Each side of a stator coil needs insulation from the iron, and from the next coil, which may belong to another phase. Datum: motor axis and tooth centreline; mm.
- Iron: the tooth's flank lies 3 from the centreline, from 19.1 to 30.5 along it. At 30.5 the yoke turns off square. At 19.1 the shoe leans 30° back toward the axis.
- The slot's middle, 15° from the centreline, is the border to the next coil's liner.
- Stack: 30 long. At both ends an insulating saddle begins 2.3 beyond the stack.
- The coil is wound after the liner is in place, so the slot side must stay open until then. Afterwards the coil must be closed in.
- 225 V between phases, from an inverter; class F winding.
- As little slot area as possible may be lost.
- Number needed: 480,000 a year.

Film takes the least room, so the liner is 0.25 DMD, polyester film between polyester fleeces, formed hot over a bar and trimmed. It must be the class F grade, for 155 °C: plain polyester film is only class B, for 130 °C. A moulded wall would cost the slot more copper.

The section follows the iron: along the shoe, the flank and the yoke, out to the slot's middle. From there two flaps go on, 7 and 10 long. They stand open while the coil is wound and are then folded over it. The way along the slot's middle is about 13, so they overlap by 4 and leave no straight gap toward the next phase.

At 34.6 long, the liner stands 2.3 out of the stack at each end and meets the saddles there, which lengthens the surface path from wire to iron.

The bends are rounded, 0.25 inside and 0.5 outside, so that the film isn't creased where it lies against corners.

CAD program (build123d, mm):

```python
"""Slot liner. Wraps one side of a coil, against the iron and the next phase. Its flaps stand open for winding and are folded after."""

from math import cos, radians, sin, tan
from build123d import *

TEETH = 12
PITCH = 360 / TEETH
SHEET = 0.5
SHEETS = 60
STACK = SHEET * SHEETS
TOOTH_W = 6
SHOE_X = 19.1
SHOE_SLOPE = 30
YOKE_X = 30.5
LINER_T, LINER_LAP = 0.25, 2.3  # the liner stands out of the stack, up to the end cap's saddle: 2.5 of creepage from wire to iron
FLAP_L, FLAP_GAP = (7, 10), 0.03        # its two flaps close over the coil and lap by 4


def polar(r, angle):
    return r * cos(radians(angle)), r * sin(radians(angle))


def lean(depth, angle):
    return depth * tan(radians(angle))


def liner_side(t):
    """The corners of the liner's section at t from its outside: short flap, shoe, flank, yoke, long flap."""
    flank, along = TOOTH_W / 2 + t, Vector(polar(1, PITCH / 2))
    root = Vector(SHOE_X + lean(t, 45 - SHOE_SLOPE / 2), flank)

    def fold(start, direction, gap):
        """Where a leg comes within gap of the slot's middle."""
        return start + direction * ((start.cross(along).Z - gap) / along.cross(direction).Z)

    shoe = fold(root, Vector(polar(1, 90 + SHOE_SLOPE)), 2 * FLAP_GAP + LINER_T + t)
    yoke = fold(Vector(YOKE_X - t, flank), Vector(0, 1), FLAP_GAP + t)
    short, long = (length - t / tan(radians(angle / 2)) for length, angle in zip(FLAP_L, (90 + PITCH / 2 - SHOE_SLOPE, 90 - PITCH / 2)))
    return [tuple(p)[:2] for p in (shoe + along * short, shoe, root, Vector(YOKE_X - t, flank), yoke, yoke - along * long)]


outside = liner_side(0)
inside = liner_side(LINER_T)

with BuildPart() as liner:
    with BuildSketch() as section:
        Polygon(*outside, *reversed(inside), align=None)
        for side, radius in ((outside, 2 * LINER_T), (inside, LINER_T)):
            fillet([section.vertices().sort_by_distance(corner)[0] for corner in side[1:-1]], radius)
    extrude(amount=STACK / 2 + LINER_LAP, both=True)

result = liner.part
```
